A machine's guard is wider than the deck that it stands on, and on the right an arm has to reach out and carry it. Take the deck's top and its right edge as datum. The guard's bottom rail, 40 mm wide and of stainless tube, runs parallel to that edge with its outer face 295 mm outside it and its underside 80 mm above the deck. Inboard, a bar 80 mm long and 10 mm high, centred 82 mm from the edge, joins the arm's side and holds it down; a machine wall stands at 147 mm. Clear floor sheets leave a 44 mm wide passage for the arm. Its share of the guard is 400 N. The hall is dry and wiped daily; 20 a year.

The 80 mm between deck and rail decides the depth: a tube 80 mm high fills it, so the rail sits on the arm and the arm on the deck, with no packing. In width 40 mm matches the rail and leaves 2 mm to each floor sheet. I take 40 x 80 x 2 mm tube in 304, to weld to the stainless guard.

It is sawn to 427 mm: 295 outside the edge, flush with the guard, and 132 on the deck, which covers the whole hold-down bar and stops 15 mm short of the wall.

The worst section is at the deck's edge. From there to the rail's middle is 275 mm, so 400 N makes 110 N·m and about 12 MPa, and the rail sinks by less than 0.1 mm. Both ends are open while it is welded, so it needs no vent hole.

CAD program (FreeCAD, mm):

```python
"""Right bearer."""

import FreeCAD as App
import Part
from FreeCAD import Vector


class Span:
    """The room that a piece takes in the machine. The piece's origin is its middle."""

    def __init__(self, xs, ys, zs):
        (self.x0, self.x1), (self.y0, self.y1), (self.z0, self.z1) = sorted(xs), sorted(ys), sorted(zs)
        self.size = self.x1 - self.x0, self.y1 - self.y0, self.z1 - self.z0


def about(middle, size):
    return middle - size / 2, middle + size / 2


BASE = Span((-280, 300), (332, 1470), (130, 598))
DECK = Span((BASE.x0, BASE.x1 + 2), (BASE.y0, BASE.y1), (610, 630))
GUARD = Span((-445, 597), (0, BASE.y1), (710, 1750))
POST = 40
POST_WALL = 2
POST_CORNER = 3
BEARER_Z = (DECK.z1, GUARD.z0)
BEARER = Span((170, GUARD.x1), about(600, POST), BEARER_Z)


def rounded_bar(size, corner):
    """A bar about the origin, its long edges rounded."""
    bar = Part.makeBox(*size, Vector(*size) * -0.5)
    long_edges = [e for e in bar.Edges if abs(e.Length - max(size)) < 1e-6]
    return bar.makeFillet(corner, long_edges)


def hollow_section(size, wall, corner):
    """A length of rectangular tube along the longest of the three sizes."""
    along = size.index(max(size))
    bore = [s if k == along else s - 2 * wall for k, s in enumerate(size)]
    return rounded_bar(size, corner).cut(rounded_bar(bore, corner - wall))


result = hollow_section(BEARER.size, POST_WALL, POST_CORNER)
Part.show(result)
```
